One side of a tractor's rear axle needs a hollow beam between the gear case and the wheel bearing, with the half shaft turning inside it.

Distances are from the vehicle's middle, along the axle.
- The gear case's flange has a socket, 51.0 mm bore, whose floor is at 55 mm.
- The wheel bearing's housing has an equal socket, open toward the middle, whose floor is at 278 mm. Both are joined permanently and bored in line afterwards.
- The frame's bracket, centred at 210 mm and 50 mm wide, has its underside 25.4 mm above the axis. Gussets at 228 mm are welded to it and to the beam.
- The half shaft is 31.75 mm in diameter.

The wheel, at 355 mm, pushes up with 2,500 N including jolts. Drive torque twists the beam with up to 165 N·m. It works in spray and wet plant waste. Plan for 80 a year.

The sockets and the bracket settle the outside: a 50.8 mm tube, 223 mm long, that touches both socket floors. What is left to choose is the wall and the steel.

A 6.35 mm wall leaves a 38.1 mm bore, so the shaft turns with 3.2 mm of room all round. The wheel bends the tube at the bracket by 2,500 × 145 = 363 N·m. With a modulus of 8,800 mm³ that is 41 MPa, and the drive torque adds 9 MPa of shear.

A thinner wall would carry this too. The thick one gives the welds of flange, housing and gussets solid metal to sit on.

S355 welds readily and comes as stock tube. The piece is only sawn to length. Its ends need no machining, because the bearing's seat and the flange's pilot are cut after welding. Bare S355 would rust in the spray, so the beam is zinc plated between the welding and those cuts: no zinc burns in the welds or fills the seats.

The part in CadQuery (millimetres):

```python
"""Long axle tube, along z. z = 0 is its inner end, 55 mm from the vehicle's middle."""

import cadquery as cq

AXLE_TUBE_D, AXLE_TUBE_WALL = 50.8, 6.35
SPLIT_X = -45
GEAR_END = 66
BELL_END = 94
FLANGE_T = 12
TUBE_SOCKET = 6
HOUSING_X = (272, 328)
TUBE_START = {-1: GEAR_END - SPLIT_X, 1: BELL_END + SPLIT_X}  # from the middle of the vehicle, on each side

TUBE_L = {side: HOUSING_X[0] - start - FLANGE_T + 2 * TUBE_SOCKET for side, start in TUBE_START.items()}
side = 1

tube = (
    cq.Workplane("XY")
    .circle(AXLE_TUBE_D / 2)
    .circle(AXLE_TUBE_D / 2 - AXLE_TUBE_WALL)
    .extrude(TUBE_L[side])
)

result = tube
```
